This shaft carries torque from a reducer to a screwdriver bit and holds the bit in a quick-change chuck.

Datum: front of the front bearing; plus is toward the bit.
- Two bearings, 10 x 22 x 6 mm, fill 0 to -6 and -24 to -30, with a spacer between and a circlip behind.
- Reducer socket: hexagon 8 mm, from -55 to -66. The shaft must slide in it.
- Bit: 1/4 inch hexagon from +42.5, with a 6.35 mm round end at +22. It sinks 10 mm on a spring, 6 mm across, seated at -12, then must stop solidly.
- A 3.5 mm ball at +27.5 retains it, under a sleeve of 12.1 mm bore. The sleeve's spring, 14.6 mm across, and its rear stop bear at +4. A 1 mm wire ring at +31 stops it in front.
- 10 N m, 360 N rearward, 890 rpm.
- 12 a year.

One piece has to be bearing seat, coupling and chuck, so I turn it from 42CrMo4, grind the seats and harden the socket. It is 117 mm long.

The rear 12 mm is a hexagon of 7.95 mm, which slides in the reducer. At 10 N m it sees 10,000 / (0.188 x 7.95³) = 106 MPa. Behind the front bearing's face the undercut leaves 9 mm round a 6.5 mm bore, at 96 MPa.

A 17 mm collar, 4 mm long, takes the thrust. Its rear is chamfered down to 13 mm, so it touches only the inner ring. Its front carries the sleeve's spring.

The 12 mm nose has a 6.4 mm hexagon 10 mm deep, then a 7.5 mm chamber 9.5 mm long where the broach runs out. The bit's hexagon lands on the chamber's end after its 10 mm. The ball's hole is stopped just at the bore, which leaves lips that keep the ball in.

The part in CadQuery (millimetres):

```python
"""Output shaft, along X toward the bit; the brief's datum, the front of the front bearing, lies at X = 24."""

import math
import cadquery as cq

BEARING_PRESS = 0.004  # on the seat of an inner ring, k5
POINT = math.tan(math.radians(31)) / 2  # length of a 118 degree drill point, per mm of diameter
CENTRE, CENTRE_D = math.tan(math.radians(60)) / 2, 2.5  # depth of a centre hole, per mm of its mouth
TUBE_BACK = 33
TUBE_FRONT = 24
GEAR_HEX = 8
OUTPUT_BEARING = (10, 22, 6)
OUTPUT_BEARING_STARTS = (-6, TUBE_FRONT - OUTPUT_BEARING[2])  # X of each bearing's rear face
OUTPUT_SEAT = OUTPUT_BEARING[0] + BEARING_PRESS
CHUCK_D, CHUCK_START, CHUCK_END, CHUCK_HEX, CHUCK_MOUTH, CHUCK_DEPTH = 12, 28, 76, 6.4, 8, 64  # hexagon to ISO 1173 F 6.3
CHUCK_PILOT, CHUCK_HEX_L, CHIP_ROOM_D, CHIP_ROOM_L, BALL_HOLE_D, BALL_HOLE_DEPTH = 6.5, 10, 7.5, 9.5, 3.6, 2.7
CHUCK_SHOULDER_D = 17
CHUCK_LAND_END = 54.5
BALL_PLACE = 51.5


def hexagon(across_flats):
    """Corners of a hexagon, the first on the local x axis."""
    r = across_flats / 2 / math.cos(math.radians(30))
    return [(r * math.cos(math.radians(a)), r * math.sin(math.radians(a))) for a in range(0, 360, 60)]


OUTPUT_REAR, OUTPUT_HEX_L, CLIP_GROOVE, RING_WIRE = -TUBE_BACK - 8, 12, (9.6, 1.3), 1
RING_PLACE = CHUCK_LAND_END + RING_WIRE / 2
SEAT_SHOULDER_D, SEAT_UNDERCUT, CHUCK_UNDERCUT = 13, TUBE_FRONT - RING_WIRE / 2, CHUCK_START + RING_WIRE / 2

seat = OUTPUT_SEAT
seat_r, chuck_r, wire_r = seat / 2, CHUCK_D / 2, RING_WIRE / 2
clip_front = OUTPUT_BEARING_STARTS[0]
clip_rear = clip_front - CLIP_GROOVE[1]
shoulder_chamfer = (CHUCK_SHOULDER_D - SEAT_SHOULDER_D) / 2  # clears the bearing's outer ring
end_chamfer = 0.8

# Half section about X
shaft = (
    cq.Workplane("XY")
    .moveTo(OUTPUT_REAR, 0)
    .lineTo(OUTPUT_REAR, seat_r - end_chamfer)
    .lineTo(OUTPUT_REAR + end_chamfer, seat_r)
    # DIN 471 groove, as wide as the blade
    .lineTo(clip_rear, seat_r)
    .lineTo(clip_rear, CLIP_GROOVE[0] / 2)
    .lineTo(clip_front, CLIP_GROOVE[0] / 2)
    .lineTo(clip_front, seat_r)
    # undercut for the wheel
    .lineTo(SEAT_UNDERCUT - wire_r, seat_r)
    .threePointArc((SEAT_UNDERCUT, seat_r - wire_r), (TUBE_FRONT, seat_r))
    .lineTo(TUBE_FRONT, SEAT_SHOULDER_D / 2)
    .lineTo(TUBE_FRONT + shoulder_chamfer, CHUCK_SHOULDER_D / 2)
    .lineTo(CHUCK_START, CHUCK_SHOULDER_D / 2)
    # undercut for the wheel
    .lineTo(CHUCK_START, chuck_r)
    .threePointArc((CHUCK_UNDERCUT, chuck_r - wire_r), (CHUCK_UNDERCUT + wire_r, chuck_r))
    # DIN 7993 groove
    .lineTo(CHUCK_LAND_END, chuck_r)
    .threePointArc((RING_PLACE, chuck_r - wire_r), (RING_PLACE + wire_r, chuck_r))
    .lineTo(CHUCK_END - end_chamfer, chuck_r)
    .lineTo(CHUCK_END, chuck_r - end_chamfer)
    .lineTo(CHUCK_END, 0)
    .close()
    .revolve(360, (0, 0, 0), (1, 0, 0))
)

# slides in the reducer's carrier
shaft = shaft.cut(
    cq.Workplane("YZ", origin=(OUTPUT_REAR, 0, 0))
    .circle(seat)
    .polyline(hexagon(GEAR_HEX - 0.05))
    .close()
    .extrude(OUTPUT_HEX_L)
)

# ISO 1173 F 6.3
shaft = shaft.cut(
    cq.Workplane("YZ", origin=(CHUCK_END, 0, 0))
    .polyline(hexagon(CHUCK_HEX))
    .close()
    .extrude(-CHUCK_HEX_L)
)

# the broach runs out here
shaft = shaft.cut(
    cq.Workplane("YZ", origin=(CHUCK_END - CHUCK_HEX_L, 0, 0))
    .circle(CHIP_ROOM_D / 2)
    .extrude(-CHIP_ROOM_L)
)

centre_hole = cq.Solid.makeCone(
    CENTRE_D / 2, 0, CENTRE * CENTRE_D, cq.Vector(OUTPUT_REAR, 0, 0), cq.Vector(1, 0, 0)
)
shaft = shaft.cut(cq.Workplane(obj=centre_hole))

shaft = shaft.cut(
    cq.Workplane("YZ", origin=(CHUCK_END, 0, 0))
    .circle(CHUCK_PILOT / 2)
    .extrude(-CHUCK_DEPTH)
)

# leads the bit's hexagon in
mouth = cq.Solid.makeCone(
    CHUCK_MOUTH / 2, 0, CHUCK_MOUTH / 2, cq.Vector(CHUCK_END, 0, 0), cq.Vector(-1, 0, 0)
)
shaft = shaft.cut(cq.Workplane(obj=mouth))

# the point leaves two lips that keep the ball
ball_hole = (
    cq.Workplane("XZ", origin=(BALL_PLACE, 0, CHUCK_D / 2))
    .polyline([
        (0, 1),
        (BALL_HOLE_D / 2, 1),
        (BALL_HOLE_D / 2, -BALL_HOLE_DEPTH),
        (0, -BALL_HOLE_DEPTH - POINT * BALL_HOLE_D),
    ])
    .close()
    .revolve(360, (0, 0, 0), (0, 1, 0))
)
shaft = shaft.cut(ball_hole)

result = shaft
```
